The open ends of two door beams have to be closed against spatter and dust. Each beam is a steel tube, 120 mm wide and 100 mm high, with 6 mm walls and outer corners of 12 mm radius. At each beam's outer end a self-adhesive bumper of 36 mm diameter must find a flat seat, centred 36 mm forward of the tube's middle and 16 mm below it. No load acts but a casual knock, and 160 ends are closed every year.

A flat plate welded on the tube's end does the job. It measures 116 x 96 mm, 2 mm short of the tube on every side, and this step gives the weld a corner to lie in without standing proud of the beam. Its 10 mm corner radius follows the tube's 12 mm at the same distance.

The bumper's edge comes 54 mm from the middle, and the plate reaches 58, so it sits wholly on flat metal. At 3 mm of S235 the plate welds well to a 6 mm wall and doesn't dent at a knock. It is laser cut without holes, and coated with the beam.

CAD program (CadQuery, mm):

```python
"""Header cap."""

import cadquery as cq

RAIL = 50
RAIL_Z = (260, 1160, 1635, 2097)
CAP_T = 3
WALL_TOP = RAIL_Z[-1] + RAIL / 2
HEADER_Y = (-18, 102)
HEADER_Z = (WALL_TOP - 100, WALL_TOP)

length = HEADER_Y[1] - HEADER_Y[0] - 4
width = HEADER_Z[1] - HEADER_Z[0] - 4
t = CAP_T
radius = 10

result = (
    cq.Workplane("XY")
    .rect(length, width)
    .extrude(t)
    .edges("|Z")
    .fillet(radius)
)
```
